Under each arm pad of a wheelchair lies a stiff rail, 4,000 a year, which the pad (388 x 72 mm, 32 high) is glued over. With the rear of two M6 fixing screws as datum, the second is 117 mm ahead, and the armrest's moulded head supports the rail from 15 mm behind to 129 mm ahead; the pad reaches from 145 behind to 243 ahead. At 149 mm an M10 stud carries the joystick's mount, which must not twist and has two tongues on its top, 4.6 mm wide and 3.5 high, from 10.2 to 14.8 mm each side of the middle; users push up with 775 N on either end of the pad, and left and right are the same.

Both ends overhang the head, and the rear one is the longer: 775 N at 114 mm makes 89 N m. A bar 38 mm wide and 10 thick, less its grooves, has a modulus of 506 mm³ and sees 175 MPa. At the front, the section through the M10 thread comes to about the same. 6061-T6 yields at about 240 MPa; softer 6063-T6, at about 170, would bend.

Two grooves in the underside, 5 mm wide and 4 deep, take the mount's tongues and keep the joystick from twisting about its single stud. They run the whole length, so extrusion gives them for nothing.

The rail is sawn to 355 mm, which leaves 15 mm of soft pad beyond its rear end and 18 mm beyond its front end. Both M6 threads and the M10 go right through. The M10 is in every rail, so one piece serves on both sides. Four 7 mm holes near the ends complete it.

CAD program (CadQuery, mm):

```python
"""Pad rail. x points forward, and the rear M6 screw, the datum, is at x = 345; the underside lies on z = 0."""

import cadquery as cq

PAD_RAIL_X = (215, 570)
PAD_RAIL_T = 10
PAD_SCREWS = (345, 462)
STICK_PIVOTS = (494, 655)

length = PAD_RAIL_X[1] - PAD_RAIL_X[0]

rail = (
    cq.Workplane("XY", origin=(PAD_RAIL_X[0], 0, 0))
    .box(length, 38, PAD_RAIL_T, centered=(False, True, False))
    .edges("|X")
    .fillet(1)
)

# Two grooves along the underside
grooves = (
    cq.Workplane("YZ", origin=(PAD_RAIL_X[0], 0, 0))
    .pushPoints([(-12.5, 2), (12.5, 2)])
    .rect(5, 4)
    .extrude(length)
)

result = (
    rail.cut(grooves)
    .faces(">Z")
    .workplane(origin=(0, 0, 0))
    .pushPoints([(x, 0) for x in PAD_SCREWS])
    .hole(6)
    .faces(">Z")
    .workplane(origin=(0, 0, 0))
    .pushPoints([(STICK_PIVOTS[0], 0)])
    .hole(10)
    .faces(">Z")
    .workplane(origin=(0, 0, 0))
    .pushPoints([(x, 0) for x in (250, 285, 525, 550)])
    .hole(7)
)
```
